This is the lower pivot of a robot's hip, in line with the servo's shaft above it. Sizes in mm from the shaft's axis; z = 0 under the servo's tabs, x toward its long end.
- The leg's fork turns ±30° on it: hole 9.5 in diameter, arm from z = −24.5 to −21.5.
- It closes a servo holder from below. The seat is 12.2 wide, from x = −6.2 to 22.3, with its upper face at z = −17.12; the servo ends at z = −16.8.
- A ledge on one long wall of the holder, x = 6 to 14, from y = 3.6 outward, z = −19.2 to −18.24. On half of the holders it is on the opposite wall.
- Pilots for 2 mm tapping screws at (19.65, ±3.2).
- It goes in sideways together with the fork, toward the ledge, and comes out again for a servo change.
- Side load 4.7 N. The robot has six hips; 300 pieces a year.

A pivot that comes on with the fork has to be a piece of its own, and here it doubles as the holder's floor. The plate is 28.2 by 12.2 mm and 2.08 mm thick. One long edge slides over the ledge, and two screws through 2.3 mm holes hold the long end.

Since the ledge can be on either wall, both edges have the rebate, 1.12 mm deep. One print then serves all six hips.

The pivot is 9 mm in diameter, 0.25 mm a side smaller than its hole, and ends flush with the fork's arm. It flares to 9.6 mm at its root. Strength doesn't set its size: 4.7 N at 3.8 mm from the root is 18 N mm, and over π × 9³ / 32 = 72 mm³ that gives 0.25 MPa.

It is printed solid in PLA, plate down. The pivot stands upright and comes out round.

The part in CadQuery (millimetres):

```python
"""Hip stub. It has a rebate for the ledge in each edge, and so serves both hands."""

import cadquery as cq

LAYER = 0.16
LEAD_IN = 0.3
FIT = 0.3  # a side, where a printed face slides past another
SNUG = 0.1  # a side, where one print is pushed into another that locates it
CLEAR_D = 2.3
SERVO_X = (-5.9, 16.7)
SERVO_W = 12.2
POCKET_X = (SERVO_X[0] - FIT, SERVO_X[1] + FIT)
FLOOR_Z = (-120 * LAYER, -107 * LAYER)
SEAT_X = (-11.5, 22.3)
STUB_D = 9
LEDGE_X = (6, 14)
LEDGE_Y = 3.6
LEDGE_TOP = FLOOR_Z[0] + 6 * LAYER
STUB_SCREWS = [((POCKET_X[1] + SEAT_X[1]) / 2, side * 3.2) for side in (1, -1)]
BRACKET_Z = (-24.5, 14.5)


def block(x, y, z):
    """A box between two values on each axis."""
    return (
        cq.Workplane("XY")
        .box(abs(x[1] - x[0]), abs(y[1] - y[0]), abs(z[1] - z[0]))
        .translate((sum(x) / 2, sum(y) / 2, sum(z) / 2))
    )


def about(size, middle=0):
    return (middle - size / 2, middle + size / 2)


def stub(root_d):
    """The stub that a bracket turns on; it runs out at 45 degrees into a root of that diameter."""
    radius, root, end = STUB_D / 2, FLOOR_Z[0], BRACKET_Z[0]
    return (
        cq.Workplane("XZ")
        .polyline([
            (0, root),
            (0, end),
            (radius - LEAD_IN, end),
            (radius, end + LEAD_IN),
            (radius, root - abs(root_d - STUB_D) / 2),
            (root_d / 2, root),
        ])
        .close()
        .revolve(360, (0, 0), (0, 1))
    )


part = block((SERVO_X[0], SEAT_X[1]), about(SERVO_W), FLOOR_Z).faces(">Z").edges().chamfer(LEAD_IN)
for side in (1, -1):
    part = part.cut(
        block(
            (LEDGE_X[0] - SNUG, LEDGE_X[1] + SNUG),
            (side * (LEDGE_Y - FIT), side * SERVO_W),
            (FLOOR_Z[0], LEDGE_TOP + LAYER),
        )
    )
part = part.faces(">Z").workplane(origin=(0, 0, 0)).pushPoints(STUB_SCREWS).hole(CLEAR_D)

result = part.union(stub(STUB_D + 2 * LEAD_IN))
```
